This upright rail carries a small router up and down through 63 mm on a CNC machine. It slides between two columns of bevelled plastic wheels, 24 mm across, whose axles stand 40 mm either side of its centre line. They are mounted on a carriage plate 148 mm high, the lowest 13 mm and the highest 123 mm above that plate's lower edge. At the top of the stroke the rail's lower end is level with that edge. A 16 mm stop block, clamped to the rail's back, lands on the plate's upper edge at the bottom. End plates fix with M5 screws 20 mm either side of centre; the router's clamp takes slot nuts in the same two lines and a key on the centre line. Cutting puts 25 N sideways, 70 mm below the plate at full reach. Dusty air; 80 a year.

Wheels 80 mm apart with their axles 10 mm off the track call for a rail 60 mm wide. A 20 × 60 mm V-slot profile in 6063-T6 gives the two edge grooves for the wheels and three slots on each broad face. The outer slots take the clamp's nuts and the middle one its key.

The length follows from the stroke: 148 mm of plate, 63 mm of travel and 16 mm of stop block make 227 mm. I saw it at 305 mm, which leaves 78 mm above the block at the bottom of the stroke. All eight wheels stay on the rail at both ends of travel.

At full reach the lowest wheel takes 25 × (83 + 110) / 110 = 44 N. Only the two outer cores are tapped, M5 and 15 mm deep, because the end plates have no screw in the middle.

The part in build123d (millimetres):

```python
"""Z rail."""

import math
from functools import cache
from build123d import *

CELL = 20
RAIL_CORNER = 1.5
V_MOUTH, SLOT_NECK, SLOT_LIP = 9.2, 6.2, 1.8
SLOT_ROOM, SLOT_DEPTH, SLOT_FLOOR = 11, 6.1, 5.7
RAIL_WEB, RAIL_CORE = 1.5, 4.2  # the cores take M5
END_THREAD = 15
M5 = 5
WASHERS = {"Washer": (10, 5.3, 1), "Washer M4": (9, 4.3, 0.8), "Large washer": (15, 5.3, 1), "Lock washer": (9, 5.3, 0.6),  # outside, bore, thickness
           "Spring washer": (8.8, 5.1, 1.6), "Spring washer M4": (7, 4.1, 1.2), "Shim": (8, 5, 2), "Screw shim": (12, 8, 1),
           "Contact washer": (12, 5.1, 1.1)}  # under an earth tag, wider than the mouth of the V
BEARING_625 = (5, 8.5, 16, 5)
WHEEL_RIB = 1
WHEEL_STACK = 2 * BEARING_625[3] + WHEEL_RIB
SPACER_L = 6.35
WHEEL_OUT = SPACER_L + WASHERS["Shim"][2] + WHEEL_STACK / 2  # middle of a wheel from its plate
PLATE_GAP = WHEEL_OUT - CELL / 2
FRAME_W, FRAME_L = 800, 650
PLATE_X = FRAME_W / 2 + PLATE_GAP  # inner faces of the side plates
Z_RAIL_L = 305


def holes(places, d):
    """Holes in the sketch that is being drawn."""
    with Locations(*places):
        Circle(d / 2, mode=Mode.SUBTRACT)


def cores(cells):
    return [(CELL * (k - (cells - 1) / 2), 0) for k in range(cells)]


@cache
def rail_section(cells):
    """V-slot section, 20 by cells x 20."""
    face, flank = CELL / 2, (V_MOUTH - SLOT_NECK) / 2
    knee = SLOT_DEPTH - (SLOT_ROOM - SLOT_FLOOR) / 2
    half = [(V_MOUTH / 2 + 1, face + 1), (SLOT_NECK / 2, face - flank), (SLOT_NECK / 2, face - SLOT_LIP), (SLOT_ROOM / 2, face - SLOT_LIP),
            (SLOT_ROOM / 2, face - knee), (SLOT_FLOOR / 2, face - SLOT_DEPTH)]
    slot = half + [(-x, y) for x, y in reversed(half)]
    neck = face - SLOT_ROOM / 2 - SLOT_LIP
    side = [(neck, face - SLOT_LIP), (neck, face - neck - RAIL_WEB / math.sqrt(2)), (SLOT_DEPTH, SLOT_FLOOR / 2)]
    side += [(x, -y) for x, y in reversed(side)]
    hollow = side + [(-x, y) for x, y in reversed(side)]
    centres = cores(cells)
    with BuildSketch() as section:
        RectangleRounded(cells * CELL, CELL, RAIL_CORNER)
        with Locations(*[Location(c, turn) for c in centres for turn in (0, 180)], Location(centres[0], 90), Location(centres[-1], -90)):
            Polygon(*slot, align=None, mode=Mode.SUBTRACT)
        with Locations(*cores(cells - 1)):
            Polygon(*hollow[::-1], align=None, mode=Mode.SUBTRACT)
        holes(centres, RAIL_CORE)
    return section.sketch


def rail(cells, length, tapped=()):
    """A length of profile along z, about its middle, with the tapped cores at both ends."""
    with BuildPart() as part:
        extrude(rail_section(cells), amount=length / 2, both=True)
        for x, y in tapped:
            with Locations(*[(x, y, end * (length - END_THREAD) / 2) for end in (-1, 1)]):
                Cylinder(M5 / 2, END_THREAD, mode=Mode.SUBTRACT)
    return part.part


RAILS = {  # cells, length, tapped cores
    "Side rail": (3, FRAME_L, cores(3)),
    "Cross rail": (2, FRAME_W, []),
    "Bearer": (2, FRAME_L - 2 * CELL, []),
    "Beam": (4, 2 * PLATE_X, cores(4)),
    "Brace": (2, 2 * PLATE_X, cores(2)),
    "Z rail": (3, Z_RAIL_L, cores(3)[::2]),
}

result = rail(*RAILS['Z rail'])
```
